- Sets both ends of a mixing valve's temperature range, and can be reset on site with a socket wrench.
- Datum: its lower end, which must stop a thermostat's flat top at the hottest setting.
- Holder: M14×1 thread, 13 mm long, beginning 2 above the datum.
- Set screw, ISO 4762 M5×14: runs through the middle and pushes the thermostat down by up to 5 mm, where it must stop. Head 8.5 across and 5 high; up to 2.4 of shank under the head has no thread.
- A cover leaves 20 mm of height above the datum.
- Thrust up to 520 N. Dry, indoors.
- 1,500 a year, at low cost.

Since the place is dry, free-cutting C360 brass will do, and it is the cheapest to turn. The screw is 18.5 long, with M14×1 outside and a 12 mm hexagon on the top 5.5 mm.

The cold stop is the floor of a 9 mm counterbore. The set screw is 14 long and may stand out by 5, so its head must land 9 above the lower end. That puts the floor 9.5 below the top. At the hottest setting the head then stands only 0.5 out of the screw, clear of the cover.

Under the floor a 5.5 mm relief, 2.4 deep, takes the shank's unthreaded part. Without it the set screw would jam before its head landed. The M5 thread keeps 6.6 mm, more than its own diameter, for 520 N. The wall between counterbore and hexagon is 1.5 mm.

The part in CadQuery (millimetres):

```python
"""Limit screw. z = 0 is its top; the brief's datum, the lower end, is at z = -18.5."""

import math

import cadquery as cq

LIMIT_M = (14, 1)
SET_M = (5, 0.8)
LIMIT_LENGTH = 18.5
LIMIT_AF = 12
LIMIT_HEX = 5.5
LIMIT_BORE = 9
SET_LENGTH = 14
RUN_OUT_D, RUN_OUT = 5.5, 3 * SET_M[1]  # room for the unthreaded shank under an ISO 4762 head
HOTTER, COLDER = 1.1, -3.9  # the thermostat's shift from 29 C to 32 C and to 18 C, on supplies of 60 C and 10 C


def turned(*profile):
    """A solid of revolution about z from (diameter, z) points."""
    return (
        cq.Workplane("XZ")
        .polyline([(d / 2, z) for d, z in profile])
        .close()
        .revolve(360, (0, 0, 0), (0, 1, 0))
    )


def flats(af, low, high):
    """What the mill takes off round a hexagon, from z = low to high."""
    return (
        cq.Workplane("XY", origin=(0, 0, low))
        .circle(af)
        .polygon(6, af / math.cos(math.pi / 6))
        .extrude(high - low)
    )


def revolved(profile):
    """The solid between a profile of (diameter, z) points and the z axis."""
    return turned((0, profile[0][1]), *profile, (0, profile[-1][1]))


LIMIT_OUT = [(LIMIT_M[0] - 1.4, 0), (LIMIT_M[0], -0.7), (LIMIT_M[0], 0.7 - LIMIT_LENGTH), (LIMIT_M[0] - 1.4, -LIMIT_LENGTH)]
LIMIT_FLOOR = SET_LENGTH + COLDER - HOTTER - LIMIT_LENGTH

screw = (
    revolved(LIMIT_OUT)
    .cut(flats(LIMIT_AF, -LIMIT_HEX, 0))
    .faces(">Z")
    .workplane(origin=(0, 0, 0))
    .cboreHole(SET_M[0], LIMIT_BORE, -LIMIT_FLOOR)
    .faces(">Z")
    .workplane(origin=(0, 0, 0))
    .hole(RUN_OUT_D, RUN_OUT - LIMIT_FLOOR)
)

result = screw
```
